- Fixed end of a hand clamp that holds a sample tube by its ends.
- Datum: the post's mid-plane on the deck's top; y towards the rear, away from the clamp.
- Push: 140 N to the rear, along an axis 37.5 above the deck.
- It comes through a stack of disc springs, 16 mm across, that bears on the post's front. A 7.95 mm stem inside the stack must slide through the post and is kept by a clip behind it.
- The 2 mm deck has 4.5 mm holes at y = 0 and y = -18, for M4 screws from below.
- Neighbours: a box's side wall 12 to the left; a pillar behind, from y = 8.
- Dry, room temperature. The clamp is worked by hand at each change of tube.
- 200 a year.

The push tries to tip the post backwards: 140 N x 37.5 mm = 5.3 N m. With one screw under the upright, only 4 mm from the tipping edge, that screw would carry 1300 N. A foot reaches 24 mm forward instead, and its second screw, 22 mm from the edge, can hold the post with 240 N.

The upright is 20 wide and 8 thick. Just above the 8 mm high foot it bends with 140 x 29.5 / 213 = 19 MPa, little for 6061. The width also carries the whole 16 mm spring stack and stays 2 mm off the box.

An 8 mm bore guides the stem over the full thickness. It is 9 below the top, which is rounded to 5 mm at the corners.

Foot and upright are milled in one piece from a sawn block, so there is no joint in the load path, and anodised. Both threads are M4, cut from below.

The part in build123d (millimetres):

```python
"""Split post. Its long foot bears the clamp's push; the stem inside the disc springs slides in its bore."""

from build123d import *

UP = (0, 0, 1)
RIGHT = (1, 0, 0)
AFT = (0, 1, 0)
CUT = Mode.SUBTRACT
PITCH = {3: 0.5, 4: 0.7, 5: 0.8, 6: 1, 8: 1, 10: 1, 12: 1, 28: 1.5, 40: 1}  # fine threads from M8 up
TRAP_Z = 37.5
POST_W = 20
POST_T = 8
SPLIT_FEET = [(0, y, 0) for y in (0, -18)]


def seat(at, way=UP, across=None):
    """The place at a point whose z points along way."""
    return Plane(tuple(at), x_dir=across, z_dir=way).location


def moved(points, by):
    return [tuple(Vector(p) + Vector(by)) for p in points]


def block(x, y, z, mode=Mode.ADD):
    with Locations((min(x), min(y), min(z))):
        Box(abs(x[1] - x[0]), abs(y[1] - y[0]), abs(z[1] - z[0]), align=Align.MIN, mode=mode)


def rounds(points, way, d, length, mode=Mode.ADD):
    with Locations(*[seat(p, way) for p in points]):
        Cylinder(d / 2, length, align=(Align.CENTER, Align.CENTER, Align.MIN), mode=mode)


def bores(points, way, d, depth):
    rounds(points, way, d, depth, CUT)


def holes(points, way, d, reach=9):
    """Through holes that reach to both sides of their points."""
    bores(moved(points, Vector(way) * -reach), way, d, 2 * reach)


def tapped(points, way, d, depth):
    """Threads, with three pitches of core hole beyond them; the front one runs right through the foot."""
    bores(points, way, d, depth)
    bores(points, way, d - PITCH[d], depth + 3 * PITCH[d])


def section_plane(axis, at):
    return {"X": (Plane.YZ.offset(at), RIGHT), "Y": (Plane.XZ.offset(-at), AFT), "Z": (Plane.XY.offset(at), UP)}[axis]


def prism(axis, span, outline, radii=(), mode=Mode.ADD):
    """An outline extruded along an axis; radii: (corner, radius) pairs."""
    plane, way = section_plane(axis, min(span))
    with BuildSketch(plane) as section:
        Polygon(*outline, align=None)
        for corner, r in radii:
            fillet(section.vertices().sort_by_distance(Vector(corner))[0], r)
    extrude(section.sketch, amount=abs(span[1] - span[0]), dir=way, mode=mode)


def post(high):
    outline = [(-POST_W / 2, 0), (POST_W / 2, 0), (POST_W / 2, high + 9), (-POST_W / 2, high + 9)]
    prism("Y", (-POST_T / 2, POST_T / 2), outline, [(p, 5) for p in outline[2:]])
    holes([(0, 0, high)], AFT, 8)


with BuildPart() as upright:
    post(TRAP_Z)
    block((-POST_W / 2, POST_W / 2), (SPLIT_FEET[1][1] - 6, 0), (0, POST_T))
    tapped(SPLIT_FEET, UP, 4, 9)

result = upright.part
```
